- The left hand of a running robot. It looks human, keeps one half-closed shape, and never has to pick anything up.
- Datum: wrist centre. X forward, Y outward (the palm faces inward), Z up, mm.
- Forearm: ends in a flat metal tang, x = −10 to 3, y = −2 to 5, reaching down to z = −26. M3 threads cross it at x = −3.5, z = −9 and −20, open to the palm side.
- Forearm skin: meets the hand at the wrist in an oval, 36 × 34.
- Load: 1 kg hung over the fingers. With the jolts of running that is 30 N, about 75 below the wrist.
- It will be bumped and grabbed. Black. 50 a year.

With no grip to drive, palm, four fingers and thumb can be a single solid piece. Curled fingers and undercuts would need a mould with several slides. Sintering in PA12 needs none, and the nylon bends before it breaks.

The load tries to rock the hand on the tang. Fore and aft, a slot 27 mm deep takes that on its walls. Sideways, the gap behind the tang leaves it to the screws, which also keep the hand from sliding off. 30 N toward the body, 75 below the wrist, pulls the lower screw with about 95 N. That is some 6 MPa on the nylon under its head, which bears it easily. The slot is 13.4 × 7.3 mm, which leaves 0.2 mm on each edge and 0.3 mm behind the tang. The two M3 screws enter from the palm, through 4 mm of nylon, and pull the hand tight on the tang's palm face. Their heads sit in 6.2 mm wells on the side that faces the body.

The fingers start at 15 mm thick and taper a little from joint to joint; the thumb starts at 17. The palm begins with the forearm's 36 × 34 oval, so the wrist has no step. A raised oval panel marks the back of the hand.

CAD program (CadQuery, mm):

```python
"""Left hand."""

import math
import cadquery as cq

INLAY = 1.2  # height of the raised panel on the back of the hand
PALM_ROWS = [(-84, -18, 32, -1, 15, 3), (-74, -24, 38, -7, 20, 3.2), (-50, -26, 38, -14, 22, 3), (-26, -24, 29, -17, 20, 2.6),
             (-9, -18, 19, -16, 16, 2.2), (0, -18, 18, -17, 17, 2.2)]
FINGER_D, THUMB_D = 15, 17
FINGERS = [(-17, 0.82), (-1, 0.96), (15, 1), (31, 0.94)]  # x, and length against the middle finger's
KNUCKLE, FINGER_CURL = (9, -74), [(0, 0), (-13, -30), (-36, -31), (-46, -14)]  # y, z
THUMB = [(20, -6, -28), (41, -12, -58), (48, -19, -83), (50, -26, -102)]
WELL_D = 6.2
POST_FLOOR = 2
HAND_PLATE = ((6, -45), (22, 30))
FOREARM_BAR_X = (-10, 3)
FOREARM_BAR_Y = (-2, 5)
TANG = 26
HAND_SCREW_Z = (-9, -20)
FAR = 500


def section(z, u0, u1, v0, v1, power):
    """A rounded outline over two spans, at height z."""
    u, v, edges = (u0 + u1) / 2, (v0 + v1) / 2, []
    for deep in (u1 - u, u0 - u):
        turns = [k * math.pi / 400 for k in range(401)]
        fine = [cq.Vector(u + deep * (math.sin(t) ** (2 / power) if 0 < k < 400 else 0),
                          v + (v1 - v) * math.copysign(abs(math.cos(t)) ** (2 / power), math.cos(t)), z)
                for k, t in enumerate(turns)]
        run = [0]
        for a, b in zip(fine, fine[1:]):
            run.append(run[-1] + (b - a).Length)
        points, i = [fine[0]], 0
        for k in range(1, 12):
            s = run[-1] * k / 12
            while run[i + 1] <= s:
                i += 1
            points.append(fine[i] + (fine[i + 1] - fine[i]) * ((s - run[i]) / (run[i + 1] - run[i])))
        points.append(fine[-1])
        ways = [cq.Vector(math.copysign(run[-1] / 12, way * deep), 0, 0) for way in (1, -1)]
        edges.append(cq.Edge.makeSpline(points, tangents=ways, parameters=list(range(13)), scale=False))
    return cq.Wire.assembleEdges(edges)


def even(rows, count=22):
    """Rows at even steps, on curves that pass through the given ones and never overshoot them."""
    steps = [math.hypot(b[0] - a[0], max(abs(v - u) for u, v in zip(a[1:5], b[1:5]))) for a, b in zip(rows, rows[1:])]
    rates = [[(v - u) / h for u, v in zip(a, b)] for a, b, h in zip(rows, rows[1:], steps)]
    slopes = [rates[0], *([2 * p * q / (p + q) if p * q > 0 else 0 for p, q in zip(a, b)] for a, b in zip(rates, rates[1:])), rates[-1]]
    for i in range(count):
        s, k = i * sum(steps) / (count - 1), 0
        while k < len(steps) - 1 and s > steps[k]:
            s, k = s - steps[k], k + 1
        t, h = s / steps[k], steps[k]
        yield [(1 + 2 * t) * (1 - t) ** 2 * a + t * (1 - t) ** 2 * h * p + t * t * (3 - 2 * t) * b + t * t * (t - 1) * h * q
               for a, b, p, q in zip(rows[k], rows[k + 1], slopes[k], slopes[k + 1])]


def body(rows, wall=0):
    """A smooth solid through rows; a negative wall swells it by that much."""
    rows = list(even(rows))
    wires = []
    for k, row in enumerate(rows):
        a, b = rows[max(k - 1, 0)], rows[min(k + 1, len(rows) - 1)]
        spans = [row[i] + wall * math.hypot(1, (b[i] - a[i]) / (b[0] - a[0])) * (1 if i % 2 else -1) for i in range(1, 5)]
        past = 0.5 * bool(wall) * ((k == len(rows) - 1) - (k == 0))
        wires.append(section(row[0] + past, *spans, row[5]))
    return cq.Solid.makeLoft(wires)


def add_digit(hand, points, d):
    """A finger: tapering bones between round knuckles."""
    points = [cq.Vector(*p) for p in points]
    for k, (a, b) in enumerate(zip(points, points[1:])):
        hand = hand.union(cq.Solid.makeCone((d - 0.8 - 0.6 * k) / 2, (d - 1.4 - 0.6 * k) / 2, (b - a).Length, a, b - a))
    for k, point in enumerate(points):
        knuckle = cq.Workplane("XY", origin=point.toTuple()).transformed(rotate=(0, 90, 0)).sphere((d - 0.6 * k) / 2)
        hand = hand.union(knuckle)
    return hand


FOREARM_MID = sum(FOREARM_BAR_X) / 2
HAND_POSTS = [(0, z) for z in HAND_SCREW_Z]

# palm, with the raised panel on its back
hand = (
    cq.Workplane("XZ", origin=(0, 8, 0))
    .center(*HAND_PLATE[0])
    .ellipse(*HAND_PLATE[1])
    .extrude(8 - FAR)
    .intersect(body(PALM_ROWS, -INLAY))
    .union(body(PALM_ROWS))
)

# fingers and thumb
for x, length in FINGERS:
    hand = add_digit(hand, [(x, KNUCKLE[0] + length * y, KNUCKLE[1] + length * z) for y, z in FINGER_CURL], FINGER_D)
hand = add_digit(hand, THUMB, THUMB_D)

# socket for the forearm's tang
socket = cq.Workplane("XY", origin=(FOREARM_BAR_X[0] - 0.2, FOREARM_BAR_Y[0], -TANG - 1)).box(
    FOREARM_BAR_X[1] - FOREARM_BAR_X[0] + 0.4, FOREARM_BAR_Y[1] - FOREARM_BAR_Y[0] + 0.3, TANG + 2, centered=False
)
hand = hand.cut(socket)

# screw wells and holes
posts = cq.Workplane("XZ", origin=(FOREARM_MID, FOREARM_BAR_Y[0], 0))
wells = posts.workplane(offset=2 * POST_FLOOR).pushPoints(HAND_POSTS).circle(WELL_D / 2).extrude(20)
holes = posts.pushPoints(HAND_POSTS).circle(3.4 / 2).extrude(2 * POST_FLOOR)

result = hand.cut(wells).cut(holes)
```
